- Carries a 130 g action camera above a quadcopter's flight camera and keeps vibration from it.
- Datum: frame centre on the floor.
- A 3.5 mm cross rod lies 65.5 mm ahead and 46.5 mm up, between two guard plates whose inner faces are 23 mm apart. From 44 to 32 mm ahead each plate has a lug 1.3 mm thick on its inner face, up to 40.8 mm high.
- Behind, the deck's top is at height 35.5, with a hole for an M2 screw on the centre line, 39.3 mm ahead.
- The flight camera below tilts up to 35° about a cross axis 59.2 mm ahead, 30.7 mm up. Its body reaches 11 mm from that axis, its 14 mm lens 14.5 mm forward.
- The action camera's foot has two 3 mm fingers and an M5 bolt; the nut is 8 mm across flats and must not turn.
- Load: 4 N at 3 g. No rattle is allowed.
- 1,000 a year, top below 65 mm.

Vibration and rattle both point to a soft part, so this is TPU, injection moulded, with a slide on each side for the cross holes.

The front eyes are bored 3.2 mm and stretch over the 3.5 mm rod. The floor is 23 mm wide and touches both guard plates, so the mount has no play sideways. At the rear a tab 3.5 mm thick takes the M2 screw with a 5 mm washer, which spreads its pull over the soft material.

Three lugs take the foot's fingers in gaps of 3.2 mm. The middle lug is 3 mm thick and the outer ones 4.3 mm. The bolt lies 50.5 mm ahead and 49.1 mm up, and the lugs end at 56.1 mm. The nut's hexagon pocket is 0.3 mm tight, so it holds the nut while the bolt is turned.

The underside is hollowed to 11.2 mm round the flight camera's axis. How far the camera sways at 4 N has to be tested.

CAD program (CadQuery, mm):

```python
"""Action camera mount."""

from math import acos, atan2, cos, radians, sin, tan
import cadquery as cq

POST_D = 3.5
POST_L = 23
M2_CLEAR = 2.2
PLAY, FIT, GRIP = 0.25, 0.15, 0.15  # a side: room at moulded faces, room where it locates, and squeeze
RIM_Z = 8
BOTTOM_T, TOP_T = 1.5, 3
BAY_Z = RIM_Z + BOTTOM_T
DECK_Z = BAY_Z + POST_L
TOP_Z = DECK_Z + TOP_T
MOUNT_SCREW_Y = -39.3
CAGE_HALF = POST_L / 2
CHEEK_LUG_T = 1.3
SPACER = (-65.5, 46.5)
REAR_LUG = [(-44, 33), (-30, 33), (-30, 44), (-44, 44)]
PIVOT = (-59.2, 30.7)
CLAMP, LUG_R, LUG_T, LUG_GAP, MOUNT_HALF = (-50.5, 49.1), 7, 3, 3.2, 9
EYE_R, EYE_D, SLEEVE_R, MOUNT_ROUND, LUG_LEAD_IN = 3.4, POST_D - 2 * GRIP, 3, 0.8, 0.4  # the soft eyes grip the cross rod
MOUNT_FLOOR = [(-62, 42.6), (-45, TOP_Z), (-40, TOP_Z), (-40, 38.3), (-44.6, 38.3), (-59.3, 44.3), (-62, 44.3)]
CAMERA_SWING_R = 11.2  # room under the floor for a camera 20 high that pivots at mid height
MIDDLE_NOSE, MIDDLE_NOSE_R = (-62, 43.6), 0.8
MOUNT_TAB_D = 6.6
MOUNT_TAB_H = 3.5
WASHER_D = 5
BOLT_HOLE = 5.5
BOLT_SEAT = 7.4
BOLT_SINK_D = 10
NUT_SEAT = 5.9
NUT_AF = 8
NUT_BOSS_R, NUT_BOSS_H = 6.2, 0.6


def hexagon(across, x):
    """A hexagon round the clamp bolt whose flats face along y."""
    plane = cq.Plane(origin=(x, *CLAMP), xDir=(0, 0, 1), normal=(1, 0, 0))
    return cq.Workplane(plane).polygon(6, across / cos(radians(30)))


def lug_profile(nose, radius, x):
    """A lug round the clamp bolt that stands on the mount's floor and runs forward into a round nose."""
    def touch(point, point_r, side):  # the way from the bolt to where a tangent from that point meets the lug
        to = cq.Vector(point) - cq.Vector(CLAMP)
        angle = atan2(to.y, to.x) + side * acos((LUG_R - point_r) / to.Length)
        return cq.Vector(cos(angle), sin(angle))

    heel = MOUNT_FLOOR[3]
    front, back = touch(nose, radius, -1), touch(heel, 0, 1)
    clamp = cq.Vector(CLAMP)
    brow, nape, bridge = clamp + front * LUG_R, clamp + back * LUG_R, cq.Vector(nose) + front * radius
    crown = clamp + (front + back).normalized() * LUG_R
    chin = cq.Vector(nose) - cq.Vector(0, radius)
    profile = on_side(x).moveTo(chin.x, chin.y)
    for corner in MOUNT_FLOOR[:4]:
        profile = profile.lineTo(*corner)
    return (
        profile.lineTo(nape.x, nape.y)
        .threePointArc(crown, brow)
        .lineTo(bridge.x, bridge.y)
        .tangentArcPoint(chin, relative=False)
        .close()
    )


def action_mount_cores():
    """The ways across the mount: eyes, bolt hole, the nut's pocket and the seat of the bolt's head."""
    across = NUT_AF - 2 * GRIP
    mouth_across = across + 2 * NUT_BOSS_H * tan(radians(30))
    holes = (
        on_side(-CAGE_HALF - 1)
        .moveTo(*SPACER).circle(EYE_D / 2)
        .moveTo(*CLAMP).circle(BOLT_HOLE / 2)
        .extrude(2 * (CAGE_HALF + 1))
    )
    nut = hexagon(across, NUT_SEAT).extrude(MOUNT_HALF - NUT_SEAT)
    nut_mouth = (
        hexagon(across, MOUNT_HALF)
        .workplane(offset=NUT_BOSS_H)
        .polygon(6, mouth_across / cos(radians(30)))
        .loft(ruled=True)
    )
    head = on_side(-MOUNT_HALF, *CLAMP).circle(BOLT_SINK_D / 2).extrude(MOUNT_HALF - BOLT_SEAT)
    return holes.union(nut).union(nut_mouth).union(head)


def on_side(x, y=0, z=0):
    return cq.Workplane("YZ", origin=(x, y, z))


inner = LUG_T / 2 + LUG_GAP
side = (
    lug_profile(SPACER, EYE_R, inner)
    .extrude(MOUNT_HALF - inner)
    .faces(">X").edges().chamfer(MOUNT_ROUND)
    .faces("<X").edges().chamfer(LUG_LEAD_IN)
)
middle = (
    lug_profile(MIDDLE_NOSE, MIDDLE_NOSE_R, -LUG_T / 2)
    .extrude(LUG_T)
    .faces("|X").edges().chamfer(LUG_LEAD_IN)
)

# floor and sleeves bear on both guard plates
floor = on_side(-CAGE_HALF).polyline(MOUNT_FLOOR).close().extrude(2 * CAGE_HALF)
sleeve = (
    on_side(MOUNT_HALF - MOUNT_ROUND, *SPACER)
    .circle(SLEEVE_R)
    .extrude(CAGE_HALF - MOUNT_HALF + MOUNT_ROUND)
)
cheek_lugs = (
    cq.Workplane("XY", origin=(0, REAR_LUG[0][0] - PLAY, TOP_Z))
    .pushPoints([(CAGE_HALF, 0), (-CAGE_HALF, 0)])
    .box(2 * (CHEEK_LUG_T + PLAY), LUG_R, LUG_R, centered=(True, False, False))
)
camera_swing = on_side(-CAGE_HALF, *PIVOT).circle(CAMERA_SWING_R).extrude(2 * CAGE_HALF)
nut_boss = cq.Workplane(
    obj=cq.Solid.makeCone(
        NUT_BOSS_R - 0.1,
        NUT_BOSS_R - NUT_BOSS_H,
        NUT_BOSS_H,
        cq.Vector(MOUNT_HALF, *CLAMP),
        cq.Vector(1, 0, 0),
    )
)
tab = cq.Workplane("XY", origin=(0, MOUNT_SCREW_Y, TOP_Z)).circle(MOUNT_TAB_D / 2).extrude(MOUNT_TAB_H)
screw = cq.Workplane("XY", origin=(0, MOUNT_SCREW_Y, TOP_Z)).circle(M2_CLEAR / 2).extrude(MOUNT_TAB_H)
washer = (
    cq.Workplane("XY", origin=(0, MOUNT_SCREW_Y, TOP_Z + MOUNT_TAB_H))
    .circle(WASHER_D / 2 + FIT)
    .extrude(LUG_R + LUG_T)
)

mount = (
    floor.union(side)
    .union(side.mirror("YZ"))
    .union(middle)
    .union(sleeve)
    .union(sleeve.mirror("YZ"))
    .cut(cheek_lugs)
    .cut(camera_swing)
    .union(nut_boss)
    .union(tab)
    .cut(screw)
    .cut(washer)
    .cut(action_mount_cores())
)

result = mount
```
